- Carries a cable-chain tray behind the moving bridge of a gantry robot.
- Datum: the middle of the bridge's underside; heights from that face, distances backward.
- Bridge: 150 mm wide tube, so its back wall is at 75 mm. Underside and back are free for welding; the back is free up to 85 mm.
- Drive shaft: 40 mm diameter, parallel to the bridge, 140 mm back and 9 mm below the underside. It turns at 190 rpm and is fitted and removed from below with its bearings.
- Tray: 112 mm wide, its middle 265 mm back, its bottom 14 mm below the underside.
- Load: 60 N from tray, chain and cables, which can act 150 mm to one side along the bridge.
- Nothing may hang lower than 60 mm below the underside.
- Dry hall. 120 a year.

The shaft lies between the bridge and the tray and has to come out downward, so the rib must go over it. A flat S235 plate, laser-cut, gives that shape with no joint.

An 18 mm deep arm runs under the whole 150 mm of the bridge, and the rib also climbs 80 mm up its back. The two weld lines at right angles hold the overhang. A slot 70 mm wide, open below, arches over the shaft and leaves 15 mm at the sides and on top. Its upper corners have 30 mm radii, which keep metal where the arch turns down to the tray.

The tray's seat is 114 mm wide, 1 mm more than the tray at each side for the weld. The lowest point is 41 mm under the bridge.

Off-centre load bends the plate sideways: 60 N × 150 mm = 9 N m. Where the leg is 33 mm wide, 12 mm plate sees 11 MPa; 4 mm would see about 100 MPa and sway.

CAD program (OpenSCAD, mm):

```openscad
// Tray rib. It lies under and behind the bridge, arches over the cross-shaft and carries the tray.

$fn = 96;

BLOCK_H = 45;
MODULE = 2;
RACK = 24;
RACK_PITCH_LINE = RACK - MODULE;
WHEEL_TEETH = 50;
WHEEL_R = MODULE * WHEEL_TEETH / 2;
COLUMN_L = 1715;
BASE_T = 25;
CAP_T = 25;
COLUMN_TOP = BASE_T + COLUMN_L;
BEAM_H = 150;
BEAM_Z = COLUMN_TOP + 2 * CAP_T + BEAM_H / 2;
SEAT_PLATE_T = 5;
COMPOUND_T = 3;
BED_T = 12;
SEAT_PLATE_Z = BEAM_Z + BEAM_H / 2 + SEAT_PLATE_T;
X_SEAT_Z = SEAT_PLATE_Z + COMPOUND_T + BED_T;
TROUGH_W = 112;
TROUGH_T = 2;
BRIDGE_X = -220;
BRIDGE_W = 150;
BRIDGE_H = 250;
SADDLE_T = 24;
FOOT_T = 12;
SADDLE_Z = X_SEAT_Z + BLOCK_H;
BRIDGE_Z = SADDLE_Z + SADDLE_T + FOOT_T + BRIDGE_H / 2;
TRAY_RIB_T = 12;
TRAY_RIB_DEPTH = 18;
TRAY_RIB_RISE = 80;
TRAY_RIB_ARCH = 35;
SHAFT_X = 140;
SHAFT_Z = X_SEAT_Z + RACK_PITCH_LINE + WHEEL_R;

// The Y chain, whose fixed end link sits on the tray
LINK_PITCH = 77.5;
LINK_HEIGHT = 50;
LINK_PROUD = 2;  // an end link's bars stand that much higher, to seat it
LINK_SEAT = LINK_HEIGHT / 2 + LINK_PROUD;
Y_CHAIN_X = 45;
Y_CHAIN_Z = 2181;
Y_CHAIN_BEND = 5;  // links in the bend
Y_CHAIN_RADIUS = LINK_PITCH / 2 / sin(90 / Y_CHAIN_BEND);
TRAY_AT_X = Y_CHAIN_X;
TRAY_AT_Z = Y_CHAIN_Z - Y_CHAIN_RADIUS - LINK_SEAT;

tray = TRAY_AT_X - BRIDGE_X;
floor_z = TRAY_AT_Z - TROUGH_T - BRIDGE_Z + BRIDGE_H / 2;
shaft = SHAFT_Z - BRIDGE_Z + BRIDGE_H / 2;
back = BRIDGE_W / 2;
depth = TRAY_RIB_DEPTH;
arch = TRAY_RIB_ARCH;
side = TROUGH_W / 2 + 1;
arch_r = arch - 5;

// Points of a quarter circle, clockwise from the angle `start`
function quarter(x, y, r, start) =
    let (steps = $fn / 4)
    [for (k = [0 : steps]) let (a = start - 90 * k / steps) [x + r * cos(a), y + r * sin(a)]];

module outline() {
    polygon(concat(
        [[-back, 0], [-back, -depth], [SHAFT_X - arch, -depth]],
        quarter(SHAFT_X - arch + arch_r, shaft + arch - arch_r, arch_r, 180),
        quarter(SHAFT_X + arch - arch_r, shaft + arch - arch_r, arch_r, 90),
        [[SHAFT_X + arch, floor_z - 1.5 * depth],
         [tray + side, floor_z - depth], [tray + side, floor_z], [tray - side, floor_z],
         [tray - side, TRAY_RIB_RISE / 2], [back + depth, TRAY_RIB_RISE],
         [back, TRAY_RIB_RISE], [back, 0]]
    ));
}

rotate([90, 0, 0])
    linear_extrude(height = TRAY_RIB_T, center = true)
        outline();
```
